A heat press has two closing linkages side by side, and two 12 mm cross rods run through both. On each rod this part keeps the two inner links apart, with 318 mm between their facing sides, and makes the linkages move as one when the operator pulls at one end of the handle. The links are 24 mm wide and 5 mm thick, with 12.2 mm holes, and turn freely on the rod. The pressing force goes through the links and not through this part. The hot head, with its bolt heads, can come within 12 mm of the lower rod's axis. 2,000 a year.

The part has to set a distance and also stop one link from running ahead of the other. A loose sleeve would only do the first. I therefore make it a steel tube that is welded to the inner link at each end; with two rods, the two tubes and two links form a stiff frame.

The tube is 16 mm outside and 13 mm inside. The bore leaves about 0.5 mm all round the rod, so it never acts as a bearing. The outside leaves 4 mm of link on each side for the weld, and keeps about 4 mm away from the head.

It is S355, the same grade as the links, sawn square to 318 mm. The saw cut sets the distance, so nothing else needs machining. The frame is powder coated after welding.

The part in FreeCAD (millimetres):

```python
"""Rod spacer."""

import FreeCAD as App
import Part
from FreeCAD import Vector

ARM_X = 195  # each linkage from the middle
GROWTH = 1.5
ARM_TUBE = (50, 25, 3, 4)
LINK_T = 5
SPACER_D, SPACER_BORE = 16, 13
GUIDE_T = 3
LINK_GAP = ARM_TUBE[0] + 2 * GUIDE_T + 4 * GROWTH
SPACER_L = 2 * (ARM_X - LINK_GAP / 2 - LINK_T)

outer = Part.makeCylinder(SPACER_D / 2, SPACER_L / 2)
bore = Part.makeCylinder(SPACER_BORE / 2, SPACER_L / 2)
half = outer.cut(bore)

result = half.fuse(half.mirror(Vector(0, 0, 0), Vector(0, 0, 1)))
Part.show(result)
```
